Three pivots in a robot's levelling linkage use this pin, so 900 are needed a year. One casting holds it fixed, and a link swings on it. Distances are in mm from the holder's outer face, inward.
- Holder: eye 40 wide, bored Ø45, with four M5 threads on a Ø67 circle in a Ø92 face.
- Link: its eye starts at 43. A lip seal for Ø45 lies from 43 to 47.
- Two 32907 tapered bearings, 35 bore, lie from 48 to 62 and from 64 to 78. A shim between their inner rings, from 62 to 64, sets the play, and the rings must be clamped endwise on it; nothing wider than 40 may touch them, or it rubs on the cages.
- Worst load: 28.5 kN across the pin, midway between the bearings.
- It must come out again for service, after years in dust.

Loaded as a short cantilever, the pin is weakest where it steps down to the bearings. There 28.5 kN × 15 mm gives 427 N m, and on Ø35 that is 102 MPa. Heat-treatable 42CrMo4 takes it with a wide margin, and its ground seats keep their size.

It is turned from bar in steps. Ø45 fills the holder's bore and runs on under the seal to 46.5. A short Ø40 collar then gives the first bearing a shoulder that stays clear of its cage. The Ø35 seat ends at 76.5, which is 1.5 mm short of the second bearing's face, so a washer on the M8 end thread presses on the bearing and not on the pin.

A flange of Ø82, 4 mm thick, takes the four M5 screws and stops the pin from turning. Two more M5 threads in it let screws jack the pin out of its bore.

The model, in build123d:

```python
"""Pivot pin."""

import math
from typing import NamedTuple
from build123d import *

X, Y, Z = Vector(1, 0, 0), Vector(0, 1, 0), Vector(0, 0, 1)
EYE_WIDTH = 40
EYE_GAP = 3
DRILLED = 20  # wider holes are bored
PITCH = {3: 0.5, 4: 0.7, 5: 0.8, 6: 1, 8: 1.25, 10: 1.5, 12: 1.75, 16: 2, 20: 2.5, 24: 3}
TAP_DRILL = {3: 2.5, 4: 3.3, 5: 4.2, 6: 5, 8: 6.8, 10: 8.5, 12: 10.2, 16: 14, 20: 17.5, 24: 21}
CLEARANCE = {3: 3.4, 4: 4.5, 5: 5.5, 6: 6.6, 8: 9, 10: 11, 12: 13.5, 16: 17.5, 20: 22}
COUNTERBORE = {5: 9.5, 6: 11, 8: 14, 10: 18, 12: 20, 16: 26, 20: 40}


class Holes(NamedTuple):
    """Like holes, from their mouths along one way."""
    points: list
    along: Vector
    d: float
    depth: float
    tap: int = 0
    thread: float = 0
    pitch: float = 0
    recess: tuple = (0, 0)  # counterbore: across, deep
    countersink: float = 0
    reamed: bool = False
    broken: float = 0  # chamfer at the mouth
    countersunk: float = 0  # chamfer in the floor of the counterbore


class Turned(NamedTuple):
    """A stepped round piece from z = start: each step is (diameter, z of its end); a bore of 0 is solid."""
    start: float
    outside: list
    inside: list = ()
    grooves: tuple = ()  # (root diameter, z from, z to)


def polar(radius, angle):
    return radius * math.cos(math.radians(angle)), radius * math.sin(math.radians(angle))


def ring(count, circle, first=0):
    return [polar(circle / 2, first + 360 * k / count) for k in range(count)]


def on_z(points, z, centre=(0, 0)):
    return [(centre[0] + u, centre[1] + v, z) for u, v in points]


def clear(points, along, screw, depth, sunk=0):
    return Holes(points, along, CLEARANCE[screw], depth, recess=(COUNTERBORE[screw], sunk) if sunk else (0, 0))


def tapped(points, along, screw, thread, depth=0, pitch=0):
    return Holes(points, along, screw - pitch if pitch else TAP_DRILL[screw], depth or thread + 3 * PITCH[screw], screw, thread, pitch or PITCH[screw])


def facing(at, way, x=None):
    """A place whose z points along way."""
    return Plane(at, x_dir=x or (Y if abs(way.X) > 0.9 else X), z_dir=way).location


LINK_BEARING, LINK_SEAL, LINK_ABUTMENT = (35, 55, 14), (45, 55, 4), 40  # 32907
CIRCLIP = (49, 58, 2)
CAP_D = 82
CAP_RIM = 4
CAP_CIRCLE = 67
CAP_SCREWS = ring(4, CAP_CIRCLE)
PIN_SHANK = LINK_SEAL[0]
PIVOT_WIDTH = 2 * EYE_WIDTH + EYE_GAP
CONE_FACES = [EYE_WIDTH / 2 + s * (LINK_BEARING[2] + CIRCLIP[2] / 2) for s in (-1, 1)]  # the bearings' outer ends, from the link's far face at PIVOT_WIDTH
PIN_SHOULDER, PIN_TIP = PIVOT_WIDTH - CONE_FACES[1], PIVOT_WIDTH - CONE_FACES[0] - 1.5
PIVOT_PIN = Turned(-CAP_RIM, [(CAP_D, 0), (PIN_SHANK - 0.02, PIN_SHOULDER - 1.5), (LINK_ABUTMENT, PIN_SHOULDER), (LINK_BEARING[0] - 0.01, PIN_TIP)])
CAP_HOLES = {"ring": clear(on_z(CAP_SCREWS, -CAP_RIM), Z, 5, CAP_RIM), "jack": tapped(on_z(ring(2, CAP_CIRCLE, 45), -CAP_RIM), Z, 5, CAP_RIM, CAP_RIM)}
CENTRE_MARK = Holes([(0, 0, -CAP_RIM)], Z, 3, 0.5)
PIVOT_PIN_HOLES = {**CAP_HOLES, "tip": tapped([(0, 0, PIN_TIP)], -Z, 8, 17)}


def spun(points, rounds=None):
    """A solid of revolution about z through (radius, z); rounds gives radii for the corners by their number."""
    face = Face(Wire.make_polygon([(r, 0, z) for r, z in points]))
    for k, radius in (rounds or {}).items():
        face = face.fillet_2d(radius, [face.vertices().sort_by_distance((points[k][0], 0, points[k][1]))[0]])
    return Solid.revolve(face, 360, Axis.Z)


def hole_cutter(holes):
    points = [(holes.d / 2, holes.depth), (0, holes.depth), (0, -1)]
    mouth = lambda r: [(r + holes.broken + 1, -1), (r, holes.broken)] if holes.broken else [(r, -1)]
    if holes.tap:
        ends = [(holes.tap / 2, holes.thread), (holes.d / 2, holes.thread)] if holes.thread < holes.depth else []
        points[0] = points[0] if ends else (holes.tap / 2, holes.depth)
        return spun([*points, *mouth(holes.tap / 2), *ends])
    if holes.recess[0]:
        r, deep = holes.recess[0] / 2, holes.recess[1]
        floor = [(holes.d / 2 + holes.countersunk, deep), (holes.d / 2, deep + holes.countersunk)] if holes.countersunk else [(holes.d / 2, deep)]
        return spun([*points, *mouth(r), (r, deep), *floor])
    if holes.countersink:
        return spun([*points, (holes.countersink / 2 + 1, -1), (holes.d / 2, (holes.countersink - holes.d) / 2)])
    return spun([*points, *mouth(holes.d / 2)])


def drill(*patterns):
    cutters = [(hole_cutter(holes), holes) for holes in patterns]
    add([cutter.moved(facing(p, holes.along)) for cutter, holes in cutters for p in holes.points], mode=Mode.SUBTRACT)


def contour(steps, start, sign, chamfer=0.5):
    """(radius, z) along the steps, with each outer corner chamfered; sign is 1 outside and -1 in a bore. Drilled bores stay sharp."""
    points, small = [], DRILLED if sign < 0 else 0
    for k, (d, end) in enumerate(steps):
        before, after = (steps[j][0] if 0 <= j < len(steps) else -sign * math.inf for j in (k - 1, k + 1))
        r, broken = d / 2, d / 2 - sign * chamfer
        points += [(broken, start), (r, start + chamfer)] if d > small and sign * (d - before) > 2 * chamfer else [(r, start)]
        points += [(r, end - chamfer), (broken, end)] if d > small and sign * (d - after) > 2 * chamfer else [(r, end)]
        start = end
    return points


def turn(piece):
    """Revolves a stepped piece and sinks its grooves."""
    outside = contour(piece.outside, piece.start, 1)
    inside = contour(piece.inside or [(0, piece.outside[-1][1])], piece.start, -1)
    with BuildSketch(Plane.XZ) as section:
        Polygon(*outside, *inside[::-1], align=None)
        for root, low, high in piece.grooves:
            with Locations((root / 2, low)):
                Rectangle(6, high - low, align=Align.MIN, mode=Mode.SUBTRACT)
    revolve(section.sketch, Axis.Z)


shape = PIVOT_PIN
holes = {**PIVOT_PIN_HOLES, "centre": CENTRE_MARK}

with BuildPart() as piece:
    turn(shape)
    if holes:
        drill(*holes.values())

result = piece.part
```
